- Carries the saddle post of a self-balancing scooter above its hull. Datum: centre of the hull's seat, X forward, Z up, mm.
- Hull: M6 threads at (22.5, ±29) and (−22.5, ±32).
- Post: its foot sits at Z 93, with M6 screws at (17.5, ±9) and (−17.5, ±12).
- Leads come from a board in front, below Z 40, and leave through the middle of the post's foot, with plugs up to 15 wide.
- Passes a lid at Z 88 through a 49.6 x 38.6 opening.
- Room below the lid: X −32 to 42, Y ±42.
- Rider: 1000 N down, 2.5 times off kerbs, and 100 N m sideways.
- Splashed at the top. 20,000 a year.

Sideways lean, not weight, is the load to watch, so I make a hollow tower that keeps its metal at the outside. Die-cast in A380, it stands on a 58 x 76 mm flange, 5 thick, whose four holes lie outside the tower where a key reaches them.

The tower is 54 x 43 mm at its foot with 3 mm walls. It narrows by 2 degrees a side, which lets it leave the die and brings it through the lid's opening with 0.7 mm to spare. Near the top, 100 N m on about 5300 mm³ gives 19 MPa. The flange works harder: across the 61 mm between its screws the lean pulls about 820 N on each, and a rear one, 10.5 mm from the tower, bends some 22 mm of the flange's width to about 94 MPa, where A380 yields at 160. In a sharp corner just there a casting cracks first, so the tower meets the flange in a radius of 2 mm all round, which still clears the screws' heads by almost 1 mm.

Corner blocks under the 4 mm top hold 12 mm of M6 thread, two diameters. In front, an arch 26 mm wide and 42 high lets the leads in, and an 18 mm hole in the top passes their plugs. The flange's holes are cored; those for the post are drilled and tapped.

The part in build123d (millimetres):

```python
"""Post mount. Z = 0 is the hull's seat.

BEAM_TOP, MOUNT_SEAT and TOWER_TOP are heights from the wheels' axis, which lies 12 above that seat."""

import functools
import math
from build123d import *

CAST_DRAFT = 1.5
CLEARANCE = {3: 3.4, 4: 4.5, 6: 6.6, 8: 9}
BEAM_X = 22.5
BEAM_TOP = -12
MOUNT_SEAT, MOUNT_BASE = BEAM_TOP, (58, 76)  # the hull's seat for this mount, and the flange's size
MOUNT_BOLTS = [(x, side * y) for x, y in ((BEAM_X, 29), (-BEAM_X, 32)) for side in (1, -1)]  # the mount fits one way only
MOUNT_FLANGE, TOWER, TOWER_TOP, TOWER_DRAFT = 5, (54, 43), 81, 2
LEAD_HOLE_D = 18  # the post's leads pass it with their plugs and their tie on
TOWER_H = TOWER_TOP - MOUNT_SEAT
POST_HOLES, POST_THREAD = [(x, side * y) for x, y in ((17.5, 9), (-17.5, 12)) for side in (1, -1)], 12  # the saddle post's foot: four M6, one way only
DOWN = (Align.CENTER, Align.CENTER, Align.MAX)


def slope(degrees):
    return math.tan(math.radians(degrees))


def tapered(points, tip, root, d, draft=CAST_DRAFT):
    """Round bosses or core pins along Z, d across at their tip, that widen toward their root."""
    wide = d / 2 + abs(tip - root) * slope(draft)
    radii = (wide, d / 2) if tip > root else (d / 2, wide)
    return [Solid.make_cone(*radii, abs(tip - root), Plane((x, y, min(tip, root)))) for x, y in points]


def drafted(x, y, size, tip, root, r=1.0, draft=CAST_DRAFT):
    """A rib or block along Z with round corners, of that size at its tip, that widens toward its root."""
    grow = abs(tip - root) * slope(draft)
    with BuildPart(mode=Mode.PRIVATE) as block:
        for z, more in ((tip, 0), (root, grow)):
            with BuildSketch(Plane.XY.offset(z)), Locations((x, y)):
                RectangleRounded(size[0] + 2 * more, size[1] + 2 * more, r + more)
        loft(ruled=True)
    return block.part


def tower(grow, tip, root):
    taper = 2 * (tip - MOUNT_FLANGE) * slope(TOWER_DRAFT)
    return drafted(0, 0, (TOWER[0] - taper + 2 * grow, TOWER[1] - taper + 2 * grow), tip, root, 5 + grow, TOWER_DRAFT)


@functools.cache
def post_mount_outside():
    with BuildPart(mode=Mode.PRIVATE) as outside:
        add(drafted(0, 0, MOUNT_BASE, MOUNT_FLANGE, 0, 7, 2))
        add(tower(0, TOWER_H, MOUNT_FLANGE - 1))
        fillet(edges().group_by(Axis.Z)[-1], 1.5)
        # the tower's foot, where the lean bends the flange
        fillet(faces().filter_by(Plane.XY).group_by(Axis.Z)[1][0].inner_wires()[0].edges(), 2)
    return outside.part


@functools.cache
def post_mount_inside():
    """The tower's room, its arch for the post's leads, and the holes."""
    with BuildPart(mode=Mode.PRIVATE) as inside:
        add(tower(-3, TOWER_H - 4, -1))
        add([drafted(x + math.copysign(3, x), y + math.copysign(3, y), (16, 16), TOWER_H - POST_THREAD, TOWER_H - 3, 5, 3) for x, y in POST_HOLES], mode=Mode.SUBTRACT)
        add(drafted(TOWER[0] / 2, 0, (16, 26), 30 - MOUNT_SEAT, -1, 2, TOWER_DRAFT))
        add(tapered([(0, 0)], TOWER_H, TOWER_H - 4, LEAD_HOLE_D, 3))
        add(tapered(MOUNT_BOLTS, MOUNT_FLANGE, 0, CLEARANCE[6], 4))
    return inside.part


with BuildPart() as mount:
    add(post_mount_outside())
    add(post_mount_inside(), mode=Mode.SUBTRACT)
    with Locations([(x, y, TOWER_H) for x, y in POST_HOLES]):
        Cylinder(3, POST_THREAD, align=DOWN, mode=Mode.SUBTRACT)

result = mount.part
```
